Design the piece that ties a needle positioner to the skull. The datum is the needle's pivot P, 8 mm above a Ø14 burr hole, with z up. The skull's surface comes as a file. Angles run from x toward y.

The positioner's base bar rests on your part at z = −7, along an arc of radius 23 to 28 from 2° to 48°, and runs on toward y. It offers:
- a slot 2.8 (radial) × 5.2 × 3.4 deep, at radius 25.4 and 40°;
- two M3 × 12 screws. One head seats at (14, 27, −1), upright. The other seats at (20.5, 7.5, −2), its axis leaning 38° from z toward 135°. Each passes 6 mm of bar. Under the leaning one the bar has a Ø8.8 recess along the screw's axis. The bar's own boss round that screw, Ø8.4, ends square to the axis and so hangs down to z = −9.3 on its inner side.

Your part also carries a light ferrule, Ø2.4 × 15, that surgeons can see from outside. Its fibre joins it at the outer end; its lit end points at P from 13 mm away.

Load: 4 N sideways in use, 20 N in a knock, both 89 mm above the bone. It goes into an MRI scanner. Ten a year.

The sole must match a curved skull, so the foot is printed in resin and its underside is cut by the skull's own surface. It then sits without rocking. A foot cut by a plain ellipsoid may rock on a patient, so the program takes the patient's skull from the file named in SKULL_FILE, and both cuts the sole and places the ears by it. The file must be a STEP solid, filled inside, with P at its origin and in the base bar's own x, y and z, as the bar is planned to stand on that patient. The bone slopes under P, so a skull turned otherwise about z would cut a wrong foot. While no file is named, the program draws the foot for a skull model, an ellipsoid of 102 × 126 × 150 mm, and that foot is not for a patient. The ears lean with the bone, so before each patient's foot is printed, check that the drivers' ways still miss the base screws' threads. Check too that the wall reaches the bone all along: it is drawn down to z = −34, and the skull model lies as low as −30 under it.

The body is a curved wall from −9° to 75°, outside the burr hole. Three ears, Ø8.5, take titanium bone screws of 2 × 6, which are not magnetic. Each ear stands square to the bone, with a driver's way of Ø4.6 above it.

A tenon 2.6 × 5 × 3 mm fits the bar's slot with 0.1 mm a side and locates it. Two bosses, Ø8.4, stand on the screw axes: the upright one ends at the bar's underside, and the leaning one rises into its recess. They are printed at core size and tapped M3, so each screw holds in 6 mm of thread, twice its diameter.

The shortest tipping lever across the bone screws is about 10.7 mm. So 4 N × 89 mm pulls one with 33 N, and a knock with about 170 N, which must be proved in bone. The ferrule lies in a Ø2.5 hole that slopes down and outward.

The model, in CadQuery:

```python
"""Left skull foot."""

import math
import cadquery as cq

X, Y, Z = (1, 0, 0), (0, 1, 0), (0, 0, 1)


def pos(x=0, y=0, z=0):
    return cq.Location((x, y, z))


def turn(axis, degrees):
    return cq.Location((0, 0, 0), axis, degrees)


M2_CLEAR = 2.2
PITCH = {2: 0.4, 3: 0.5, 4: 0.7, 6: 1}  # ISO coarse threads
BAR_LOW = -7
BAR_IN = 22.9
BAR_OUT = 27.9
FOOT_SCREWS = (pos(20.5, 7.5, -2) * turn(Z, 135) * turn(Y, 38), pos(14, 27, -1))  # the first leans, so that a straight driver passes the positioner above
FOOT_SCREW_L, FOOT_GRIP, FOOT_BOSS_D, FOOT_BOSS_L = 12, 6, 8.4, 17  # M3
TENON_AT, TENON = 40, (2.6, 5, 3)
FOOT_ARC, FOOT_EAR_D, FOOT_EAR_H = (-9, 75), 8.5, 2.6
BONE_SCREWS = ((16.5, -5), (19, 12.5), (2.5, 20))  # the driver's way to each passes clear of the base screws' threads
FIBRE_AT = 46
FIBRE_DIP = 21
FIBRE_D = 2.4
UNIT = pos(-24.7, -71, 30) * turn(X, 46) * turn(Y, -14) * turn(Z, -168)  # the left unit on the skull
VAULT = cq.Vector(51, 63, 75)
VAULT_CENTRE = cq.Vector(0, -13, -4)


def spot(place, x=0, y=0, z=0):
    return cq.Vector(*(place * pos(x, y, z)).toTuple()[0])


def way(place, x=0, y=0, z=1):
    return (spot(place, x, y, z) - spot(place)).normalized()


def pin(place, d, z0, z1):
    """A cylinder along the z of a place."""
    return cq.Workplane(cq.Plane(place)).workplane(offset=z0).circle(d / 2).extrude(z1 - z0)


def outline(points):
    """A closed sketch through (u, v) corners; a third number rounds that corner."""
    corners = [p[:2] for p in points]
    drawn = cq.Sketch().polygon(corners + corners[:1])
    for p in points:
        if len(p) > 2:
            drawn = drawn.reset().vertices(cq.selectors.NearestToPointSelector((p[0], p[1], 0))).fillet(p[2])
    return drawn.reset()


def turned(place, points, arc=360):
    """A profile of (radius, z) revolved about the z of a place, from its x."""
    plane = cq.Plane(place * cq.Plane.named("XZ").location)
    return cq.Workplane(plane).placeSketch(outline(points)).revolve(arc, (0, 0, 0), (0, 1, 0))


TENON_PLACE = turn(Z, TENON_AT) * pos((BAR_IN + BAR_OUT) / 2, 0, BAR_LOW)
FIBRE = turn(Z, FIBRE_AT) * turn(Y, 90 + FIBRE_DIP)


def vault():
    """The cranium, in the skull's frame: x to the side, y from the crown to the chin, z to the face."""
    ball = cq.Workplane(cq.Plane((0, 0, 0), (0, 0, -1), (0, -1, 0))).sphere(1)
    return ball.val().transformGeometry(
        cq.Matrix(
            [
                [VAULT.x, 0, 0, VAULT_CENTRE.x],
                [0, VAULT.y, 0, VAULT_CENTRE.y],
                [0, 0, VAULT.z, VAULT_CENTRE.z],
                [0, 0, 0, 1],
            ]
        )
    )


def shrunk(v):
    return cq.Vector(v.x / VAULT.x, v.y / VAULT.y, v.z / VAULT.z)


def on_vault(start, direction):
    """Where a line of the skull's frame meets the cranium, with z square to the bone."""
    p, d = shrunk(start - VAULT_CENTRE), shrunk(direction)
    t = (-p.dot(d) - math.sqrt(p.dot(d) ** 2 - d.dot(d) * (p.dot(p) - 1))) / d.dot(d)
    return cq.Plane(start + direction * t, normal=shrunk(p + d * t)).location


BONE = cq.Workplane(obj=vault().moved(UNIT.inverse))  # it cuts the sole
BONE_SEATS = [UNIT.inverse * on_vault(spot(UNIT, x, y), way(UNIT) * -1) for x, y in BONE_SCREWS]


def make_left_skull_foot():
    """Its sole is shaped to the skull. Three bone screws hold it; the base bar sits on its tenon under two screws."""
    foot = turned(
        turn(Z, FOOT_ARC[0]),
        [(22, BAR_LOW), (27.8, BAR_LOW), (24.8, -14.5, 6), (24.8, -34), (15, -34), (15, -12.5, 2), (22, -10.5, 1.5)],
        arc=FOOT_ARC[1] - FOOT_ARC[0],
    )
    for screw in FOOT_SCREWS:
        foot = foot.cut(pin(screw, FOOT_BOSS_D + 0.4, -FOOT_GRIP, 0))
        foot = foot.union(
            turned(screw, [(0, -FOOT_GRIP), (FOOT_BOSS_D / 2, -FOOT_GRIP), (FOOT_BOSS_D / 2, -FOOT_BOSS_L, 1.5), (0, -FOOT_BOSS_L)])
        )
    boss = spot(FOOT_SCREWS[1])
    foot = foot.union(
        cq.Workplane("XY")
        .box(9, 7, 10, centered=(False, True, False))
        .translate((21, 0, BAR_LOW - 10))
        .rotate((0, 0, 0), (0, 0, 1), math.degrees(math.atan2(boss.y, boss.x)))
    )
    for seat in BONE_SEATS:
        foot = foot.union(pin(seat, FOOT_EAR_D, -2, FOOT_EAR_H))
    tenon = cq.Workplane("XY").box(*TENON, centered=(True, True, False)).edges("|Z").fillet(0.8)
    foot = foot.union(cq.Workplane(obj=tenon.val().moved(TENON_PLACE)))
    foot = foot.cut(BONE)
    for seat in BONE_SEATS:
        foot = foot.cut(pin(seat, M2_CLEAR, -3, FOOT_EAR_H))
        foot = foot.cut(pin(seat, 4.6, FOOT_EAR_H, 22))
    for screw in FOOT_SCREWS:
        foot = foot.cut(pin(screw, 3 - PITCH[3], -FOOT_SCREW_L - 3, -FOOT_GRIP + 0.1))
    return foot.cut(pin(FIBRE, FIBRE_D + 0.1, 10, 36))


result = make_left_skull_foot()
```
